A car body, cut off behind its rear doors, serves as a simulator's cabin. The open end must be closed, yet come free for work inside. Datum: centreline at the body's underside; y across, z up.

- Cut outline, half widths: 777 mm at the bottom, 812 at z = 700, 760 at z = 890, 537 at z = 1,320; crown at z = 1,352. The cover ends flush with it.
- A flat steel frame lines the cut, about 50 mm wide, with M6 threads at (±400, 25), (±765, 130), (±780, 430), (±735, 878) and (±466, 1,312).
- Two riders need fresh air: at least 70 cm² of opening, too narrow for a hand.
- No load but its own weight and the cabin's shaking.
- 10 a year.

The frame is flat and already carries the threads, so a flat sheet will do. I cut it by laser from 2 mm DC01 to the body's own outline and powder coat it. At ten a year a pressed panel could never pay for its tool.

Ten holes of 6.6 mm leave the M6 screws a little play, which a welded frame needs. With the screws out, the whole end of the cabin is open for fitting seats and controls.

For air there are three level slots, each 290 × 10 mm with round ends. Together they open 86 cm², and no hand passes a 10 mm gap. They lie one above the other, 65 mm apart, well inside the frame. The laser cuts them with the outline, so they cost no further operation.

CAD program (build123d, mm):

```python
"""Tail panel, drawn flat: the brief's y (across) lies along the solid's x, its z (up) along the solid's y, and the sheet's thickness along the solid's z."""

from build123d import *

CLEAR = {3: 3.4, 4: 4.5, 5: 5.5, 6: 6.6, 8: 9, 10: 11, 12: 13}
CAR = [  # x, half width; heights of shoulder and belt; roof rail's half width and height; crown; ridge on the doors and the scoop over it
    (-1900, 555, 250, 310, 420, 370, 390, 70, 0),  # nose
    (-1760, 690, 295, 370, 540, 440, 465, 70, 0),
    (-1600, 780, 350, 430, 620, 505, 535, 70, 0),
    (-1300, 812, 475, 545, 670, 620, 660, 70, 0),
    (-1080, 815, 508, 640, 680, 770, 805, 72, 0),
    (-760, 815, 530, 690, 635, 1000, 1040, 85, 20),
    (-520, 815, 548, 710, 598, 1145, 1190, 100, 22),
    (-240, 815, 575, 730, 572, 1232, 1272, 120, 22),
    (80, 815, 607, 760, 556, 1275, 1310, 148, 22),
    (700, 815, 665, 830, 548, 1325, 1345, 190, 22),
    (1160, 812, 700, 890, 545, 1338, 1352, 195, 0),
]
TAIL_X = CAR[-1][0]
CAR_WALL = 50
PANEL_T = 2
TAIL_VENTS, TAIL_VENT_L, TAIL_VENT_W = [(190, 440), (190, 505), (190, 570)], 290, 10


def car_row(x):
    """The row at any x, on curves that pass through the given rows and never overshoot them."""
    rates = [[(v - u) / (b[0] - a[0]) for u, v in zip(a, b)] for a, b in zip(CAR, CAR[1:])]
    slopes = [rates[0], *([2 * p * q / (p + q) if p * q > 0 else 0 for p, q in zip(a, b)] for a, b in zip(rates, rates[1:])), rates[-1]]
    k = max(i for i in range(len(CAR) - 1) if CAR[i][0] <= x)
    h = CAR[k + 1][0] - CAR[k][0]
    t = (x - CAR[k][0]) / h
    return [(1 + 2 * t) * (1 - t) ** 2 * a + t * (1 - t) ** 2 * h * p + t * t * (3 - 2 * t) * b + t * t * (t - 1) * h * q for a, b, p, q in zip(CAR[k], CAR[k + 1], slopes[k], slopes[k + 1])]


def car_runs(x, inset=0):
    """The right half of the body's section as (y, z) runs from sill to roof: two points a line, three an arc. An inset section has no creases."""
    _, w, shoulder, belt, rail_y, rail_z, crown, ridge, scoop = car_row(x)
    sill, waist = Vector(w - 35 - inset, inset), Vector(w - inset, shoulder - 0.2 * inset)
    ledge, rail, crest = Vector(w - 52 - inset, belt - 0.5 * inset), Vector(rail_y - 0.6 * inset, rail_z - 1.1 * inset), Vector(0, crown - 1.15 * inset)
    eave, roof = rail + (ledge - rail) * 0.16, rail + (crest - rail) * 0.12

    def bowed(a, b, bow):
        return a, (a + b) / 2 + Vector((b - a).Y, -(b - a).X) * bow, b

    if inset:
        lower = [bowed(sill, waist, 0.005)]
    else:
        marks = [sill, Vector(w - 8, ridge), Vector(w - 5 - scoop, ridge + 72), Vector(w - 4 - scoop / 2, ridge + 84), Vector(w - 7, shoulder - 14), waist]
        lower = [bowed(a, b, 0.015) if k == 3 else (a, b) for k, (a, b) in enumerate(zip(marks, marks[1:]))]
    runs = [*lower, bowed(waist, ledge, 0.04), bowed(ledge, eave, 0.025), (eave, (eave + roof) / 4 + rail / 2, roof), (roof, crest, Vector(-roof.X, roof.Y))]
    return [[(p.X, p.Y) for p in run] for run in runs]


def car_section(x, inset, plane):
    runs = car_runs(x, inset)
    runs += [[(-y, z) for y, z in run[::-1]] for run in runs[-2::-1]]
    runs += [[runs[-1][-1], runs[0][0]]]
    return plane * Wire([Edge.make_line(*run) if len(run) == 2 else Edge.make_three_point_arc(*run) for run in runs])


def tail_screws():
    """In the middle of the cut wall."""
    outside, inside = car_runs(TAIL_X), car_runs(TAIL_X, CAR_WALL)
    half = [(400, CAR_WALL / 2), (765, 130), (780, 430)] + [tuple(round((a + b) / 2) for a, b in zip(outside[k][j], inside[k][j])) for k, j in ((-3, 0), (-1, 0))]
    return [(s * y, z) for y, z in half for s in (-1, 1)]


with BuildPart() as panel:
    with BuildSketch():
        add(Face(car_section(TAIL_X, 0, Plane.XY)))
        with Locations(*tail_screws()):
            Circle(CLEAR[6] / 2, mode=Mode.SUBTRACT)
        with Locations(*TAIL_VENTS):
            SlotOverall(TAIL_VENT_L, TAIL_VENT_W, mode=Mode.SUBTRACT)
    extrude(amount=PANEL_T)

result = panel.part
```
